- One at each end of a row of three LR44 cells in a toy; it presses on the row and carries its current, 62 mA at the peaks.
- Datum: the bay's end wall and floor, in mm. The cells' end is 1.2 from the wall and their axis 5.8 above the floor.
- Cells may be up to 0.4 shorter each, and the row still has to make contact.
- Bars beside the wall leave 9.5 of width. The wall is notched from 7.9 up, at least 4.6 wide.
- Floor: 1.2 thick plastic with a slot 4.0 wide and 1.1 deep along the wall. A lead is soldered on below it.
- Cells are pushed in from above, many times over.
- 400,000 a year.

With 1.2 mm of room a coil spring won't do, so this is a leaf stamped from 0.15 mm 301 spring steel, nickel-plated so that it solders.

Three short cells take up 1.2 mm, or 0.6 mm at each end. The leaf is drawn as the cells press it, at 10°. Formed 8° further out it gives 0.85 mm, so 0.25 mm remains. At 4 mm wide and about 6.3 mm long it pushes full-size cells with about 2 N, and the shortest with about 0.6 N.

Two 2 mm rails beside the leaf lie on the wall and take that push. The leaf's end bends back toward the wall, so a cell coming from above meets a ramp and not an edge.

The tail goes through the floor's slot. Its barbs are 4.4 mm across and bite 0.2 mm into each side. The solder eye, 1.5 mm across, starts 1.8 mm below the plastic, which keeps the heat away.

CAD program (build123d, mm):

```python
"""Contact. It stands on the bay's floor at x = 0 with its back on z = 0."""

import math
from build123d import *

PLAY = 0.1  # a side, between pieces that locate or run on each other
CELL_H = 5.4
BAY_HALF = 9.3
CONTACT_T = 0.15
CONTACT_R = 0.9
CONTACT_W, CONTACT_LEAF_W, CONTACT_SLIT, CONTACT_BODY, CONTACT_RAIL = 9.0, 4.0, 0.5, 1.0, 7.6  # two rails lie on the bay's wall and take the leaf's push
CONTACT_ROOT, CONTACT_LEAN, CONTACT_NOSE, CONTACT_TIP = 0.2, 10, 56, 2.7  # even when free, the tip is within 0.2 of the wall's face, so a cell meets only the ramp
CONTACT_SLOT_W = 4.0
CONTACT_TAIL = 5.2
CONTACT_EYE = -3.8
CONTACT_EYE_D = 1.5
CONTACT_BITE, CONTACT_BARB = 0.2, (-1.8, -0.6, -0.4)  # each barb bites the slot's side; where it starts, peaks and ends


def along_x(y=0.0, z=0.0, x=0.0):
    return Plane((x, y, z), x_dir=(0, 1, 0), z_dir=(1, 0, 0))


def contact_leaf():
    """Length of the leaf between its two bends, so that its nose meets the cells' end."""
    reach, a = BAY_HALF - 1.5 * CELL_H, math.radians(CONTACT_LEAN)
    return (reach - CONTACT_T - (2 * CONTACT_R + CONTACT_T) * (1 - math.cos(a))) / math.sin(a)


def contact_edge():
    """One side of the contact's flat, from the tail's end to the rail's, as (along, across)."""
    tail, (start, peak, end) = CONTACT_SLOT_W / 2 - PLAY, CONTACT_BARB
    return [(-CONTACT_TAIL, tail), (start, tail), (peak, CONTACT_SLOT_W / 2 + CONTACT_BITE), (end, CONTACT_SLOT_W / 2), (0, CONTACT_SLOT_W / 2), (0, CONTACT_W / 2), (CONTACT_RAIL, CONTACT_W / 2)]


t, r = CONTACT_T, CONTACT_R
with BuildPart() as contact:
    with BuildSketch():
        with BuildLine():
            Polyline([*((x, -y) for x, y in contact_edge()), *reversed(contact_edge())], close=True)
        make_face()
        with Locations((CONTACT_BODY + CONTACT_RAIL / 2, 0)):
            Rectangle(CONTACT_RAIL, CONTACT_LEAF_W + 2 * CONTACT_SLIT, mode=Mode.SUBTRACT)
        with Locations((CONTACT_EYE, 0)):
            Circle(CONTACT_EYE_D / 2, mode=Mode.SUBTRACT)
    extrude(amount=t)
    with BuildLine(Plane.XZ) as middle:
        root = Line((CONTACT_BODY, t / 2), (CONTACT_BODY + CONTACT_ROOT, t / 2))
        knee = JernArc(root @ 1, root % 1, r + t / 2, CONTACT_LEAN)
        leaf = PolarLine(knee @ 1, contact_leaf(), direction=knee % 1)
        nose = JernArc(leaf @ 1, leaf % 1, r + t / 2, -CONTACT_NOSE)
        PolarLine(nose @ 1, CONTACT_TIP, direction=nose % 1)
    with BuildSketch(along_x(0, t / 2, CONTACT_BODY)):
        Rectangle(CONTACT_LEAF_W, t)
    sweep(path=middle.line)

result = contact.part
```
